This link carries a palletizing robot's elbow, on one side only. x runs from shoulder to elbow; z, along the axes, from the load's plane.

- Shoulder reducer output: face at z = −45, 244 mm across; eighteen M10 threads on a 221 mm circle, six M16 on 171. Its case ends at z = −12.
- Elbow reducer output at x = 890: face at z = −85, 170 mm across; nine M12 on 135, three on 96. Its case ends at z = −57.
- Peak torque: 7840 N m at the shoulder, 3580 at the elbow.
- Turret pads 210 mm from the shoulder axis at z = −38, 40° above level behind and 77° below level ahead, stop it just beyond 80° forward and 40° back.
- The forearm's stop dog sweeps 122 to 158 mm from the elbow, down to z = −100, and must be caught just outside 35° and 145° between the arms.
- A 24 mm cable bundle must travel along it, protected.
- 150 a year.

The load's plane lies beside the link, so it twists as well as bends. A closed box resists both. Ductile iron gives it stiffness, and a sand core forms the hollow from end to end at little tooling cost. The cables run inside, through two 56 mm ways in the inner face.

At its narrowest, 530 mm from the shoulder, the box is 170 mm wide and 110 mm deep with 10 mm walls. Its modulus is about 185 cm³, so even the full 7840 N m gives 42 MPa.

Open pockets at both ends admit the screwdriver and hold the core. They leave 49 mm of iron under the shoulder screws and 39 mm under the elbow's. Pockets weaken a box, so a haunch on the inner face joins hub to beam behind the shoulder's. Strain there remains to be measured.

Each end stands 3 mm clear of its reducer's case. The stop lugs are cast on: one for both shoulder stops and two that catch the forearm's dog.

The model, in CadQuery:

```python
"""Lower arm."""

import cadquery as cq
from math import acos, atan2, cos, degrees, hypot, radians, sin, tan

LOWER_L = 890
DRAFT = 1.5
LEAD_IN = 0.8
PITCH = {3: 0.5, 4: 0.7, 5: 0.8, 6: 1, 8: 1.25, 10: 1.5, 12: 1.75, 16: 2, 20: 2.5}
CLEARANCE = {3: 3.4, 4: 4.5, 5: 5.5, 6: 6.6, 8: 9, 10: 11, 12: 13.5, 16: 17.5}
TAP_DRILL = {3: 2.5, 4: 3.3, 5: 4.2, 6: 5, 8: 6.8, 10: 8.5, 12: 10.2, 16: 14, 20: 17.5}
CLIP_WALL = 2.5
CLIP_EAR = 6.5
ELBOW_D = 24


def polar(r, angle, about=(0, 0)):
    return about[0] + r * cos(radians(angle)), about[1] + r * sin(radians(angle))


def groups(d, count, step):
    """Three groups of screws on a reducer's output; one group points to -X."""
    return [polar(d / 2, 180 + 120 * g + step * (k - (count - 1) / 2)) for g in range(3) for k in range(count)]


def up(z, x=0, y=0, lean=0):
    """A plane that looks along Z, or leans from it toward X."""
    a = radians(lean)
    return cq.Plane((x, y, z), (cos(a), 0, -sin(a)), (sin(a), 0, cos(a)))


def down(z, x=0, y=0):
    return cq.Plane((x, y, z), (1, 0, 0), (0, 0, -1))


J2_OUTPUT_D, J2_OUTPUT_RUN = 244, 94                    # diameter, distance from the mounting face
J2_SMALL, J2_LARGE = groups(221, 6, 12.8), groups(171, 2, 19.4)
J2_DOWEL = (100, 0)
J3_OUTPUT_D, J3_OUTPUT_RUN = 170, 70
J3_SCREWS = [(LOWER_L + x, y) for x, y in groups(135, 3, 16.4) + groups(96, 1, 0)]
J3_DOWEL = polar(64, 120)
DOWEL = 10
ZERO_PIN = 8                                            # J1 to J3 are mastered with a pin through two reamed holes
DRAIN, DRAIN_WELL = 12, 6                               # a reducer's grease outlet, and the hole that leads to it
J2_FACE = 49
J2_ZERO = (190, 183)                                    # on the lower arm, which stands upright when it is pinned
ARM_ROWS = [(0, 134, 96, -40), (90, 125, 88, -78), (190, 113, 76, -103), (300, 99, 65, -118), (410, 89, 58, -127),
            (530, 85, 54, -130), (650, 88, 52, -132), (770, 100, 54, -131), (880, 104, 60, -114)]
ROOM_ROWS = [*ARM_ROWS[2:7], (715, 94, 52, -132)]
ARM_CREASE, ARM_OUTER, ARM_CORNER = -192, -240, 8
ARM_WALL = 10
FOOT_R, FOOT_INNER, FOOT_POCKET_R, FOOT_FLOOR = 140, -15, 129, -90
FOOT_SCOOP, FOOT_BLEND = [(-150, -91), (0, -142), (170, -240.5)], (70, 26)      # the blend's radius and run
HEAD_R, HEAD_INNER, HEAD_FLOOR = 108, -60, -120
HEAD_SCOOP, HEAD_BLEND = [(1004, -121), (880, -156), (733, -240.5)], (110, -42)
FOOT_POCKET_END = (28, 114)                             # place and radius of the pocket's far end
HAUNCH_X, HAUNCH_R, HAUNCH_Z = 62, 123, (-106, -66)     # it joins hub and beam behind the foot's pocket
HAUNCH_EDGE, HAUNCH_LEAN = 12, 25
HEAD_POCKET_R, HEAD_POCKET_END, HEAD_STEP = 96, (802, 58), -144
SCREW_PAD, FOOT_PADS, HEAD_PADS = 4, (68, 124, 39), (33, 82, 32)                # radii and half angle
CLAMP_PADS, CLAMP_PAD, CLAMP_PAD_Z = (219, 638), (38, 72), -256
FOOT_LUG, FOOT_LUG_Z, FOOT_LUG_HOLE = [(-130, -42), (-196, -41), (-216, 4), (-194, 15), (-130, 27)], (-92, -63), polar(*J2_ZERO)
STOP_LUG, STOP_LUG_Z = [(-88, 90), (-198, 106.5), (-154, 160), (-53, 119)], (-56, -20)      # meets both J2 buffers flat
J3_ZERO = (142, -88)                                    # radius; angle on the lower arm
HEAD_LUG, HEAD_LUG_Z, HEAD_LUG_HOLE = [(930, -92), (916, -158), (870, -152), (855, -92)], (-100, -64), polar(*J3_ZERO, (LOWER_L, 0))
FOLD_LUG = [(852, 94), (820, 145), (848, 158), (898, 96)]                   # stops the forearm as it folds
J2_DRAIN = (120, -66, 24)                               # angle, Z, radius of the well
GREASE_PORT = (LOWER_L + 64, 0)
GREASE_WELL, GREASE_WAY = (25, 10), (5, 63, 22)         # under the J3 reducer's bore, and the slanted way to it
ARM_WAYS = [up(-116.8 - ARM_WALL / 2, 290, lean=6), up(-132 - ARM_WALL / 2, 670)]       # cable ways in the inner face
ARM_WAY_D = 56
ARM_CLIP_RUN, ARM_CLIP_TURN, ARM_CLIP_Z = 55, (50, 260), (-96, -104)        # from each way to its clamp, which is turned toward its loop
ARM_CLIPS = [cq.Plane(cq.Location((way.origin.x, 0, z), (0, 0, 1), turn)
                      * cq.Location((ARM_CLIP_RUN, -(ELBOW_D / 2 + CLIP_WALL + CLIP_EAR), 0), (0, 0, 1), 90))
             for way, turn, z in zip(ARM_WAYS, ARM_CLIP_TURN, ARM_CLIP_Z)]
ARM_CLIP_BOSS = ((-10, 28), (-10, 10), 30)
J3_FACE = -15
J2_OUTPUT, J3_OUTPUT = J2_FACE - J2_OUTPUT_RUN, J3_FACE - J3_OUTPUT_RUN
FOOT_PAD, HEAD_PAD = FOOT_FLOOR - SCREW_PAD, HEAD_FLOOR - SCREW_PAD


def turned(profile):
    """A solid of revolution about Z from (radius, z) corners."""
    return cq.Workplane("XZ").polyline(profile).close().revolve(360, (0, 0, 0), (0, 1, 0))


def holes(plane, spots, d, depth, tap=0, thread=0, point=140):
    """Like holes that enter a face; the plane's Z points out of the metal."""
    r = d / 2
    mouth = [(tap / 2, 0), (tap / 2, -thread), (r, -thread)] if tap else [(r, 0)]
    tool = turned([(0, 0), *mouth, (r, -depth), (0, -depth - r / tan(radians(point / 2)))]).val()
    return cq.Workplane(plane).pushPoints(spots).eachpoint(lambda loc: tool.moved(loc), True)


def tapped(plane, spots, m, thread, depth=0, point=140):
    return holes(plane, spots, TAP_DRILL[m], depth or thread + 3 * PITCH[m], m, thread, point)


def clear(plane, spots, m, depth):
    return holes(plane, spots, CLEARANCE[m], depth)


def dowel_hole(plane, spot, d):
    """It takes half of a dowel that is two diameters long."""
    return holes(plane, [spot], d, d + 1)


def drain(face, outside, angle, z, r):
    """A well in a reducer's seat, and the plugged hole that meets it from the side."""
    side = cq.Plane((*polar(outside, angle), z), (0, 0, 1), (*polar(1, angle), 0))
    return [holes(up(face), [polar(r, angle)], DRAIN_WELL, face - z),
            tapped(side, [(0, 0)], DRAIN, 18, outside - r + 2, 118)]


def seat(x, d, mouth, floor):
    """A reducer's seat, with a lead-in at its mouth."""
    return turned([(0, mouth), (d / 2 + LEAD_IN, mouth), (d / 2, mouth - LEAD_IN), (d / 2, floor), (0, floor)]).translate((x, 0, 0))


def belt(z, a, ra, b, rb):
    """Two circles and the tangents between them."""
    way = degrees(atan2(b[1] - a[1], b[0] - a[0]))
    lean = degrees(acos((ra - rb) / hypot(b[0] - a[0], b[1] - a[1])))
    return (
        cq.Workplane(up(z))
        .moveTo(*polar(ra, way + lean, a))
        .threePointArc(polar(ra, way + 180, a), polar(ra, way - lean, a))
        .lineTo(*polar(rb, way - lean, b))
        .threePointArc(polar(rb, way, b), polar(rb, way + lean, b))
        .close()
    )


def arm_section(x, half, flat, inner, wall):
    """Flat outside and inside, with a broad bevel at each outer corner; widest along the crease."""
    waist = half - (inner - ARM_CREASE) * tan(radians(DRAFT))
    side = [(waist - wall, inner - wall), (half - wall, ARM_CREASE + 0.4 * wall), (flat - 0.4 * wall, ARM_OUTER + wall)]
    points = [cq.Vector(x, y, z) for y, z in side + [(-y, z) for y, z in side[::-1]]]
    face = cq.Face.makeFromWires(cq.Wire.makePolygon(points, close=True))
    corners = [v for v in face.Vertices() if abs(v.Center().z - side[1][1]) > 1]
    return face.fillet2D(ARM_CORNER, corners).outerWire()


def arm_loft(rows, wall=0):
    return cq.Workplane(obj=cq.Solid.makeLoft([arm_section(*row, wall) for row in rows]))


def screw_pads(x, z, inner, outer, half):
    """One raised sector under each of the three groups of screws."""
    pads = cq.Workplane(up(z, x))
    for middle in (60, 180, 300):
        pads = (
            pads.moveTo(*polar(inner, middle - half))
            .lineTo(*polar(outer, middle - half))
            .threePointArc(polar(outer, middle), polar(outer, middle + half))
            .lineTo(*polar(inner, middle + half))
            .threePointArc(polar(inner, middle), polar(inner, middle - half))
            .close()
        )
    return pads.extrude(SCREW_PAD + 1).edges("|Z").fillet(9)


def arm_blank():
    """The arm before its ends are scooped and its inside is cored."""
    arm = arm_loft(ARM_ROWS)
    for x, r, inner in ((0, FOOT_R, FOOT_INNER), (LOWER_L, HEAD_R, HEAD_INNER)):
        lean = (inner - ARM_CREASE) * tan(radians(1))
        hub = turned([(0, inner), (r - lean, inner), (r + 0.5, ARM_CREASE - 6), (r - 40, ARM_OUTER + 4), (0, ARM_OUTER + 4)])
        arm = arm.union(hub.translate((x, 0, 0)))

    z0, z1 = HAUNCH_Z
    haunch = turned([(0, z0), (HAUNCH_R, z0), (HAUNCH_R - (z1 - z0) * tan(radians(HAUNCH_LEAN)), z1), (0, z1)])
    arm = arm.union(haunch.faces(">Z").edges().fillet(HAUNCH_EDGE).translate((HAUNCH_X, 0, 0)))

    for x in CLAMP_PADS:
        pad = (
            cq.Workplane(down(ARM_OUTER + 3, x))
            .slot2D(CLAMP_PAD[1] + 4, CLAMP_PAD[0] + 2, 90)
            .extrude(ARM_OUTER + 3 - CLAMP_PAD_Z, taper=5)
            .faces("<Z").edges().fillet(3)
        )
        root = cq.selectors.BoxSelector((x - 25, -42, ARM_OUTER - 1), (x + 25, 42, ARM_OUTER + 1))
        arm = arm.union(pad).edges(root).fillet(3)

    (x0, x1), (y0, y1), height = ARM_CLIP_BOSS
    for plane in ARM_CLIPS:
        boss = (
            cq.Workplane(plane)
            .workplane(offset=-height)
            .center((x0 + x1) / 2, (y0 + y1) / 2)
            .placeSketch(cq.Sketch().rect(x1 - x0, y1 - y0).vertices().fillet(8))
            .extrude(height, taper=DRAFT)
            .faces(">Z").edges().fillet(1)
        )
        arm = arm.union(boss)
    return arm


def arm_scoops():
    """What is taken off both ends: a curved scoop and a pocket for the screws."""
    bottom = ARM_OUTER - 5
    scoops = (
        belt(bottom, (0, 0), FOOT_POCKET_R, (FOOT_POCKET_END[0], 0), FOOT_POCKET_END[1])
        .extrude(FOOT_FLOOR - bottom)
        .faces(">Z").edges().fillet(4)
    )
    for curve, (r, run) in ((FOOT_SCOOP, FOOT_BLEND), (HEAD_SCOOP, HEAD_BLEND)):
        x, z = curve[2]
        scoop = (
            cq.Workplane("XZ", origin=(0, FOOT_R + 10, 0))
            .moveTo(*curve[0])
            .threePointArc(curve[1], curve[2])
            .lineTo(x + run, z)
            .lineTo(x + run, ARM_OUTER - 10)
            .lineTo(curve[0][0], ARM_OUTER - 10)
            .close()
            .extrude(2 * (FOOT_R + 10))
            .edges(cq.selectors.NearestToPointSelector((x, 0, z))).fillet(r)
        )
        scoops = scoops.union(scoop)
    head = (
        cq.Workplane(up(bottom, LOWER_L))
        .circle(HEAD_POCKET_R)
        .extrude(HEAD_FLOOR - bottom)
        .faces(">Z").edges().fillet(4)
    )
    step = (
        belt(bottom, (LOWER_L, 0), HEAD_POCKET_R - 1, (HEAD_POCKET_END[0], 0), HEAD_POCKET_END[1])
        .extrude(HEAD_STEP - bottom)
        .faces(">Z").edges().fillet(4)
    )
    return (
        scoops.union(head)
        .union(step)
        .cut(screw_pads(0, FOOT_PAD, *FOOT_PADS))
        .cut(screw_pads(LOWER_L, HEAD_PAD, *HEAD_PADS))
        .cut(cq.Workplane(up(HEAD_PAD, *GREASE_PORT)).circle(12).extrude(SCREW_PAD + 1))
    )


def arm_room():
    """The hollow from pocket to pocket."""
    room = arm_loft(ROOM_ROWS, ARM_WALL)
    for x, half, (top, bottom) in ((ROOM_ROWS[0][0] + 10, 66, (-122, -190)), (HEAD_POCKET_END[0] - 40, 36, (HEAD_STEP - 6, -214))):
        passage = (
            cq.Workplane("YZ", origin=(x, 0, (top + bottom) / 2))
            .rect(2 * half, top - bottom)
            .extrude(-95)
            .edges("|X").fillet(12)
        )
        room = room.union(passage)
    for way in ARM_WAYS:
        room = room.union(cq.Workplane(way).cylinder(3 * ARM_WALL, ARM_WAY_D / 2))
    return room


ARM_HOLES = [
    clear(up(J2_OUTPUT), J2_SMALL, 10, J2_OUTPUT - FOOT_PAD),
    clear(up(J2_OUTPUT), J2_LARGE, 16, J2_OUTPUT - FOOT_PAD),
    clear(up(J3_OUTPUT), J3_SCREWS, 12, J3_OUTPUT - HEAD_PAD),
    dowel_hole(up(J2_OUTPUT), J2_DOWEL, DOWEL),
    dowel_hole(up(J3_OUTPUT, LOWER_L), J3_DOWEL, DOWEL),
    holes(up(FOOT_LUG_Z[1]), [FOOT_LUG_HOLE], ZERO_PIN, FOOT_LUG_Z[1] - FOOT_LUG_Z[0] + 2),
    holes(up(HEAD_LUG_Z[1]), [HEAD_LUG_HOLE], ZERO_PIN, HEAD_LUG_Z[1] - HEAD_LUG_Z[0] + 2),
    *drain(J2_OUTPUT, FOOT_R - 2, *J2_DRAIN),
    *[tapped(plane, [(0, 0)], 5, 9) for plane in ARM_CLIPS],
    holes(up(J3_OUTPUT), [(LOWER_L, 0)], *GREASE_WELL, point=118),
    holes(up(J3_OUTPUT - 3, LOWER_L + 6, lean=GREASE_WAY[2] - 90), [(0, 0)], *GREASE_WAY[:2]),
    tapped(down(HEAD_PAD), [GREASE_PORT], 10, 14, 19),
]

arm = arm_blank()
for corners, (z0, z1) in ((FOOT_LUG, FOOT_LUG_Z), (STOP_LUG, STOP_LUG_Z), (HEAD_LUG, HEAD_LUG_Z), (FOLD_LUG, HEAD_LUG_Z)):
    arm = arm.union(cq.Workplane(up(z0)).polyline(corners).close().extrude(z1 - z0).edges("|Z").fillet(5))

arm = (
    arm.cut(arm_scoops())
    .cut(arm_room())
    .cut(seat(0, J2_OUTPUT_D, FOOT_INNER, J2_OUTPUT))
    .cut(seat(LOWER_L, J3_OUTPUT_D, HEAD_INNER, J3_OUTPUT))
)
for tools in ARM_HOLES:
    arm = arm.cut(tools)

result = arm
```
